Equipment in our cabinet is built up on flat 2 mm steel plates, which are then bolted in from the front. Design the standoff that holds a plate off the cabinet's back sheet.

The plate's rear face is 24 mm in front of the back sheet. At each standoff an M6 bolt comes through the plate from the front and reaches 12 mm past its rear face. Nobody can reach behind to hold a nut. The joint also earths the plate.

The heaviest plate, with its equipment, is estimated at 35 kg and hangs on six standoffs: 35 × 9.81 / 6 = 57 N down on each.

From the bolt's axis there are 56 mm free to each side and 30 mm above and below. The back sheet is welded and powder coated before any plate goes in. A cabinet has 14 standoffs, so 1680 a year, in a dry room.

The bolt needs a captive nut and free space behind it, so the standoff is a hat: a bridge on two webs, with a foot on each side. It is laser cut from 2 mm DC01, folded on the brake, welded to the back sheet and coated with it. The face that meets the plate is masked, since paint there would break the earth path.

The hat is 24 mm high, which sets the plate's distance. An 8.7 mm hole in the bridge takes an M6 clinch nut, pressed in while the back is still open. The bolt's tip then has 12 mm left before the back sheet.

The feet reach 38 mm to each side of the bolt, so their edges can be welded clear of the webs. The profile runs upright, and the plate's weight therefore loads two webs 44 mm deep on edge: 57 × 24 N mm gives about 1 MPa.

The part in build123d (millimetres):

```python
"""Plate bracket. The origin lies on the bolt's axis at the back sheet's face; z points forward to the plate, y up."""

import math
from build123d import *

SHEET = 2
BRACKET_H = 24
CLINCH_HOLE = 8.7
UP = (Align.CENTER, Align.CENTER, Align.MIN)
CUT = Mode.SUBTRACT


def boss(d, zs, at=((0, 0),), mode=Mode.ADD):
    with Locations(*[(x, y, min(zs)) for x, y in at]):
        Cylinder(d / 2, abs(zs[1] - zs[0]), align=UP, mode=mode)


def drill(d, zs, at=((0, 0),)):
    boss(d, zs, at, CUT)


def folded(plane, points, t):
    """The section of a sheet with square folds along this middle line; the inside radius is t."""
    line = [Vector(p) for p in points]
    sides = [Vector(a.Y - b.Y, b.X - a.X).normalized() * (t / 2) for a, b in zip(line, line[1:])]
    shifts = [sides[0], *(a + b for a, b in zip(sides, sides[1:])), sides[-1]]
    with BuildSketch(plane) as section:
        Polygon(*[p - s for p, s in zip(line, shifts)], *[p + s for p, s in zip(line, shifts)][::-1], align=None)
        for corner, a, b in zip(line[1:], sides, sides[1:]):
            inward = (a + b) * math.copysign(1, a.cross(b).Z)
            fillet(section.vertices().sort_by_distance(corner + inward)[0], t)
            fillet(section.vertices().sort_by_distance(corner - inward)[0], 2 * t)
    return section.sketch


foot, top = SHEET / 2, BRACKET_H - SHEET / 2
with BuildPart() as p:
    extrude(folded(Plane.XZ, [(-38, foot), (-18, foot), (-18, top), (18, top), (18, foot), (38, foot)], SHEET), 22, both=True)
    drill(CLINCH_HOLE, (BRACKET_H - SHEET, BRACKET_H))

result = p.part
```
